Four controls stand in a row behind the front wall of a plastic base, and one part must carry them. Take x from the part's middle, y back from its front face and z from the desk. All four are centred at z 29. A breaker at x -78 has a neck of 14 x 21 mm and two M3 threads 12 to either side; toggles at x -3, 41 and 85 have bodies of 14 x 18 and snap into 2 mm sheet.

Two plastic posts, with their tops at z 47, stand at x ±108, y 16, and take 4.2 mm thread-forming screws from above. An M4 earth stud is wanted at x -36, y 14. The base's wall is 4.5 ahead of the face, its floor is at z 12, and fingers push the handles with up to 30 N.

The toggles settle the sheet: 2 mm, here in steel, which also carries the earth. One bend is enough. An upright face, 200 wide, holds the controls, and a flange at its top lies on the posts. The flange widens to 232 behind the bend, to reach screws 216 apart.

A push of 30 N acts 18 mm below the flange. Over the 200 mm bend that is 30 × 18 / (200 × 2² / 6) = 4 N/mm², so the part needs no lower fixing, and the face can stop 1.5 mm above the base's floor.

The cut-outs are 0.4 larger than the breaker's neck and 0.2 larger than the toggles' bodies. The post holes are 5 mm for 4.2 mm screws, because a bend lies between them and the controls, which must meet the openings in the wall. The blank is laser-cut, bent and zinc-plated.

The part in FreeCAD (millimetres):

```python
"""Switch bracket. Its origin lies on the desk, under the middle of its face."""

import math

import FreeCAD as App
import Part
from FreeCAD import Vector

CONTROL_Z = 29
BREAKER_X = -152
TOGGLE_X = [-33 + 44 * k for k in (-1, 0, 1)]
BEND_R, NOTCH = 2, 6  # inside radius, and how far flanges stop short of a corner
CLEAR = {3: 3.4, 4: 4.5, 5: 5.5}
WIDE = {3: 3.7, 4: 5, 5: 6.5}  # where bends, welds or a long span lie between the screws
CAGE_X = -74
SWITCH_T = 2
SWITCH_Z = (13.5, 49)
SWITCH_FACE = 200
SWITCH_FLANGE = (232, 26)
SWITCH_SCREW = (108, 16)
BREAKER_NECK = (14, 21)
BREAKER_SCREW = 12
TOGGLE_BODY = (14, 18, 14)
EARTH_X = {"cord": -150, "port": -90, "switch": -110, "supply": 24}
SWITCH_EARTH_Y = 14

bottom, top = SWITCH_Z
bend = BEND_R + SWITCH_T  # outside radius
breaker_x = BREAKER_X - CAGE_X


def point(y, z):
    return Vector(-SWITCH_FACE / 2, y, z)


def bend_arc(radius, start, end):
    offset = radius * math.sqrt(0.5)
    return Part.Arc(start, point(bend - offset, top - bend + offset), end).toShape()


# face and flange, bent from one sheet
outer = [point(0, bottom), point(0, top - bend)]
flat = [
    point(bend, top),
    point(SWITCH_FLANGE[1], top),
    point(SWITCH_FLANGE[1], top - SWITCH_T),
    point(bend, top - SWITCH_T),
]
inner = [point(SWITCH_T, top - bend), point(SWITCH_T, bottom)]
profile = Part.Wire(
    Part.makePolygon(outer).Edges
    + [bend_arc(bend, outer[-1], flat[0])]
    + Part.makePolygon(flat).Edges
    + [bend_arc(BEND_R, flat[-1], inner[0])]
    + Part.makePolygon(inner + outer[:1]).Edges
)
bracket = Part.Face(profile).extrude(Vector(SWITCH_FACE, 0, 0))

# the flange is wider than the face
flange = Part.makeBox(
    SWITCH_FLANGE[0],
    SWITCH_FLANGE[1] - NOTCH,
    SWITCH_T,
    Vector(-SWITCH_FLANGE[0] / 2, NOTCH, top - SWITCH_T),
)
bracket = bracket.fuse(flange).removeSplitter()


def opening(x, width, height):
    corner = Vector(x - width / 2, 0, CONTROL_Z - height / 2)
    return Part.makeBox(width, SWITCH_T, height, corner)


def flange_hole(x, y, diameter):
    return Part.makeCylinder(diameter / 2, SWITCH_T, Vector(x, y, top - SWITCH_T))


# breaker and toggle openings in the face
cuts = [opening(breaker_x, BREAKER_NECK[0] + 0.4, BREAKER_NECK[1] + 0.4)]
for side in (-1, 1):
    start = Vector(breaker_x + side * BREAKER_SCREW, 0, CONTROL_Z)
    cuts.append(Part.makeCylinder(CLEAR[3] / 2, SWITCH_T, start, Vector(0, 1, 0)))
for x in TOGGLE_X:
    cuts.append(opening(x - CAGE_X, TOGGLE_BODY[0] + 0.2, TOGGLE_BODY[1] + 0.2))

# screw and earth holes in the flange
for side in (-1, 1):
    cuts.append(flange_hole(side * SWITCH_SCREW[0], SWITCH_SCREW[1], WIDE[4]))
cuts.append(flange_hole(EARTH_X["switch"] - CAGE_X, SWITCH_EARTH_Y, 4))

result = bracket.cut(cuts)
Part.show(result)
```
